Pressing a mower's red stop cap moves this stem straight down by 3 mm. Heights are from the ground, with the button up.

- Two plain plastic bushes, 8 mm bore, stand at z 174.5 to 182.5 and 196.5 to 204.5 in the lid's boss. The boss is 14 mm across and ends at z 174.5.
- A rubber lip seal for an 8 mm shaft sits at z 204.5 to 207.5.
- The ASA cap is moulded round the stem's top, from z 211.5 to 218, and must neither pull off nor turn.
- A spring lifts the cap with 7 N, and 11 N when pressed. The stem must stop this lift against the boss's lower face.
- It goes in from above, through seal and bushes, and must come out again.
- People press the cap at its rim, 21 mm off centre.
- Rain and fertiliser reach the upper end.
- 8,000 a year.

A stop button must not rust or stick, so the stem is stainless steel. Grade 303 would turn more freely, and the stem is a plain turned piece. But the sulphur that eases the turning also lets the chlorides in fertiliser pit the steel, just where the stem dips into the seal. So the grade is 316, which turns more slowly but resists them far better.

Its running length is ground to 7.95 mm. That leaves 0.05 mm in the bushes, so a press on the rim tilts it little, and the seal's lip gets a smooth surface.

The top 6.5 mm is knurled to 8 mm, and the plastic flows into the knurl and holds against pull and twist. The knurl starts at z 211.5. Pressed by 3 mm it reaches 208.5, still 1 mm above the seal.

At the foot, a groove 6 mm in diameter and 0.74 mm wide takes a standard E-clip, which meets the boss at z 174.5 and comes off for service. A 2 mm land below the groove backs the clip. The foot has a 0.5 mm chamfer that leads it through the seal and bushes. It doesn't help at the groove, though, whose two outer edges lie at the full 7.95 mm and, if sharp, can nick the seal's lip on the way in and out. They are rounded by 0.1 mm, which still leaves the clip nearly 0.9 mm of shoulder.

CAD program (FreeCAD, mm):

```python
"""Stop stem, of stainless steel 316."""

import FreeCAD as App
import Part
from FreeCAD import Vector

CHAMFER = 0.5
STOP_STEM_D = 7.95
STOP_GUIDE_Z = (174.5, 204.5)
STOP_GRIP, STOP_KNURL_D = (211.5, 218), 8  # the stem's knurled end, which the cap is moulded over
CLIP_GROOVE, CLIP_LAND = (6, 0.74), 2  # for a DIN 6799 E-clip, 6
CLIP_ROUND = 0.1  # of the groove's outer edges, which pass the seal's lip


def turned(*profile):
    """A round body from its (radius, z) points."""
    points = [Vector(r, 0, z) for r, z in profile]
    face = Part.Face(Part.makePolygon(points + points[:1]))
    return face.revolve(Vector(0, 0, 0), Vector(0, 0, 1), 360)


STOP_CLIP_Z = STOP_GUIDE_Z[0] - CLIP_GROOVE[1]
STOP_STEM_Z = STOP_CLIP_Z - CLIP_LAND

stem, knurl, groove, (grip, top) = STOP_STEM_D / 2, STOP_KNURL_D / 2, CLIP_GROOVE[0] / 2, STOP_GRIP

rounded = turned(
    (0, STOP_STEM_Z), (stem - CHAMFER, STOP_STEM_Z), (stem, STOP_STEM_Z + CHAMFER), (stem, STOP_CLIP_Z), (groove, STOP_CLIP_Z), (groove, STOP_GUIDE_Z[0]), (stem, STOP_GUIDE_Z[0]),
    (stem, grip), (knurl, grip), (knurl, top - CHAMFER), (knurl - CHAMFER, top), (0, top))
rims = [edge for edge in rounded.Edges if isinstance(edge.Curve, Part.Circle) and edge.Curve.Radius > groove + 0.1 and STOP_CLIP_Z - 0.1 < edge.CenterOfMass.z < STOP_GUIDE_Z[0] + 0.1]
rounded = rounded.makeFillet(CLIP_ROUND, rims)

result = rounded
Part.show(result)
```
